The treat hopper of a dog robot is a drawer that owners pull out, open, fill and wash. Design its lid, which also has to keep the dispensing drum in place.

Datum: the rim's plane, at the drawer's middle; x right, y rearward. The hopper measures x = ±34.2 and y = -32.2 to 15, with 1.5 mm walls. The treats' store leaves its right front corner free: the front face of the store's wall there runs through (8.4, -17.2), (10.5, -15.1) and (34.2, -12.6). With the drawer in, a fixed deck lies 1.9 mm above the rim.

The drum's shaft lies at y = -17.3, 13.3 mm down, in two slots open at the top: one 3 mm wide at x = 7.65, one 6.6 wide at x = 33.45. Nothing else stops it from rising. Its gear, 28.7 mm across, fills x = 34.7 to 38.2 and could slide off outward. A second gear reaches over it from y = -26 to -6.

The drum is 26 mm across and 12.6 wide, centred on x = 0. Left of it, the chamber wall, x = -8.2 to -6.8 at the rim, ends at y = -21, and treats could spill in over the drum there. Food-safe; 10,000 a year.

Owners want to see how many treats are left and to lift the lid without tools, so I mould it clear, in food-safe copolyester, and let it rest loose on the rim. At 1.5 mm thick it passes under the deck with 0.4 mm to spare, and the deck keeps it down.

A lip 2.5 mm deep locates it inside the walls with 0.2 mm of play. It is broken at the drum, whose vanes need the room.

Two lugs fill the open slots down to the shaft, 11.8 and 10 mm long. They close the bearings from above, and lifting the lid frees the drum for washing.

An arm at the right front carries a finger that hangs 0.5 mm outside the gear and 7 mm down. It stands at y = -28.2 to -24.6, forward of the second gear's lower part.

To the left of the drum a cheek hangs 8.5 mm down and carries the chamber wall on rearward, so that a vane beside it always shuts the way over the top.

CAD program (build123d, mm):

```python
"""Hopper lid, the way up that it lies on the hopper; z = 0 is 7.2 above the rim's plane."""

from build123d import *

RIB_DRAFT = 0.5
CUT = Mode.SUBTRACT
HOPPER_X = 34.2
HOPPER_FRONT = -32.2
HOPPER_BACK = 15
RIM_Z = -7.2
HOPPER_WALL = 1.5
HOPPER_CORNER = 2.5
FUNNEL_Y = -13.5
CHAMBER_X, THROAT_Y, THROAT_BEVEL, THROAT_SWEEP, LEFT_WALL_END, CHEEK_H = 8.4, -15.1, 2.1, 2.5, -21, 8.5  # the throat's sides end apart, so that no two treats arch
DRUM_Y = -17.3
DRUM_Z = -20.5
JOURNAL_D = 6.4
JOURNAL_PLAY = 0.2
NECK_D = 2.8
FINGER_X, FINGER_T, FINGER_Y, FINGER_H = 38.7, 1.3, (-28.2, -24.6), 7


def up(z):
    return Plane.XY.offset(z)


def down(z):
    return Plane((0, 0, z), x_dir=(-1, 0, 0), z_dir=(0, 0, -1))


def span(u0, u1, v0, v1, radius=0, mode=Mode.ADD):
    """A rectangle between limits, in the open sketch."""
    with Locations(((u0 + u1) / 2, (v0 + v1) / 2)):
        RectangleRounded(u1 - u0, v1 - v0, radius, mode=mode) if radius else Rectangle(u1 - u0, v1 - v0, mode=mode)


SHAFT_SLOTS = [(CHAMBER_X - HOPPER_WALL / 2, NECK_D + JOURNAL_PLAY), (HOPPER_X - HOPPER_WALL / 2, JOURNAL_D + JOURNAL_PLAY)]


def store_plan(inset):
    """The store from above. The drum's shaft runs outside it, through the corner that is left open at the right front."""
    with BuildSketch() as outline:
        Polygon((-HOPPER_X, HOPPER_FRONT), (CHAMBER_X, HOPPER_FRONT), (CHAMBER_X, THROAT_Y - THROAT_BEVEL), (CHAMBER_X + THROAT_BEVEL, THROAT_Y),
                (HOPPER_X, THROAT_Y + THROAT_SWEEP), (HOPPER_X, HOPPER_BACK), (-HOPPER_X, HOPPER_BACK), align=None)
        fillet(outline.vertices().group_by(Axis.Y)[-1], HOPPER_CORNER)
        if inset:
            offset(amount=-inset, kind=Kind.INTERSECTION)
    return outline.sketch


with BuildPart() as lid:
    with BuildSketch(up(RIM_Z)):
        span(-HOPPER_X, HOPPER_X, HOPPER_FRONT, HOPPER_BACK, HOPPER_CORNER)
        span(0, FINGER_X + FINGER_T, *FINGER_Y)
    extrude(amount=HOPPER_WALL)
    with BuildSketch(down(RIM_Z)):  # this finger keeps the gear on its shaft
        span(-FINGER_X - FINGER_T, -FINGER_X, *FINGER_Y)
    extrude(amount=FINGER_H, taper=RIB_DRAFT)
    with BuildSketch(up(RIM_Z)):  # lip, broken at the drum
        add(store_plan(HOPPER_WALL + 0.2))
        offset(amount=-1.2, kind=Kind.INTERSECTION, mode=CUT)
        span(-CHAMBER_X - 1, CHAMBER_X + 4, HOPPER_FRONT, 0, mode=CUT)
    extrude(amount=-2.5)
    for x, width in SHAFT_SLOTS:  # lugs that close the shaft's slots
        with BuildSketch(down(RIM_Z)), Locations((-x, DRUM_Y)):
            Rectangle(1.4, width)
        extrude(amount=RIM_Z - DRUM_Z - width / 2, taper=RIB_DRAFT)
    with BuildSketch(down(RIM_Z)):  # beside this cheek a vane always shuts the way over the drum
        span(CHAMBER_X - HOPPER_WALL, CHAMBER_X, LEFT_WALL_END + 0.3, FUNNEL_Y)
    extrude(amount=CHEEK_H, taper=RIB_DRAFT)

result = lid.part
```
